We need the rating plate for a 1.3 kW servo motor. It carries the type, the voltage, current, torque and speed ratings, and a serial number, all readable at arm's length. It goes on one side of the motor's body, a painted aluminium flat about 74 mm wide and 78 mm long. Behind that flat is a sealed wall only about 4 mm thick, so nothing may pierce it. The body gets warm, and it is splashed with oil and coolant and hosed down. Volume is 20,000 a year.

A riveted metal plate would need holes in a thin sealed wall, so this is an adhesive film. PET stands oil, coolant and the warmth of the body, and at 0.1 mm it lies flat with hardly an edge for a water jet to lift.

The size is 36 × 20 mm, room for a few lines of ratings and a serial number, and it leaves wide margins on the flat, so placing it by hand is easy. One corner is clipped by 3 mm. The outline is all straight cuts, which suits a simple steel-rule die.

The part in CadQuery (millimetres):

```python
"""Label."""

import cadquery as cq

LABEL_L = 36
LABEL_W = 20
LABEL_T = 0.1
LABEL_CLIP = 3

LABEL = [(-LABEL_L / 2, -LABEL_W / 2), (LABEL_L / 2 - LABEL_CLIP, -LABEL_W / 2), (LABEL_L / 2, LABEL_CLIP - LABEL_W / 2), (LABEL_L / 2, LABEL_W / 2), (-LABEL_L / 2, LABEL_W / 2)]

result = cq.Workplane("XY").polyline(LABEL).close().extrude(LABEL_T)
```
